Four folding hinges on each aircraft need their springs held down from above: 240,000 of these a year.

Datum is the top of the fitted spring. The spring is 7.8 mm outside and 6.0 mm inside, and pushes up with 25 N for the life of the product. It surrounds a plastic post, about 5.5 mm across here, that ends 0.6 mm above the datum. The post has a pilot hole for a 1.7 mm thread-forming screw, 8 mm long, driven from above.

Later the aircraft's top shell is lowered blind over all four hinges. A ring in it, 8.1 mm in bore, must find this part and steady the post through it. In a hard landing the side force there can reach 0.70 N·m / 16 mm = 44 N.

The spring never lets go, so the cap is moulded in PC-ABS, which creeps less than plain ABS.

It is a disc 7.9 mm across and 1.7 mm high. A recess 0.6 mm deep and 5.6 mm wide fits over the post's end, so the cap seats on the post and passes side force straight into it. The rim left round the recess is 1.16 mm wide and covers the spring's wire. Over the post 1.1 mm of material lies under the screw head, with a 1.9 mm clearance hole.

The shell's ring has 0.12 mm a side. A 0.7 mm chamfer round the top leads it on when the shell comes down unseen.

The part is round, with no undercuts, and parts at its rim, so a many-cavity injection mould can make all four alike.

The model, in CadQuery:

```python
"""Hinge cap. Screwed on the post, it holds the spring down before the top shell goes on. Its rim stands on z = 0."""

import math
import cadquery as cq

SHELL_CLEAR = 1.9
POST_D = 5.8
POST_PLAY = 0.05
POST_DRAFT = 0.5
DETENT_FACE = 8
CAM_T = 1.4
CAM_TOOTH = 0.9
TOOTH_RAMP = 19.5
OVER_CENTRE = 7  # degrees; in the hinge's detent, under the spring, this sets how deep the cam sinks and so the spring's height
CAM_SUNK = CAM_TOOTH - OVER_CENTRE / TOOTH_RAMP
CAM_Z = DETENT_FACE + CAM_TOOTH - CAM_SUNK
SPRING_FITTED = 5.7
SPRING_SEAT = CAM_Z + CAM_T + SPRING_FITTED
HINGE_CAP_D = 7.9
HINGE_CAP_RIM = 0.6
HINGE_CAP_T = 1.1


def tan(degrees):
    return math.tan(math.radians(degrees))


def post_d(z):
    return POST_D - 2 * z * tan(POST_DRAFT)


cap = (
    cq.Workplane("XY")
    .circle(HINGE_CAP_D / 2)
    .extrude(HINGE_CAP_RIM + HINGE_CAP_T)
    .faces(">Z")
    .edges()
    .chamfer(0.7)
    .faces("<Z")
    .workplane(origin=(0, 0, 0))
    .cboreHole(SHELL_CLEAR, post_d(SPRING_SEAT) + POST_PLAY, HINGE_CAP_RIM)
)

result = cap
```
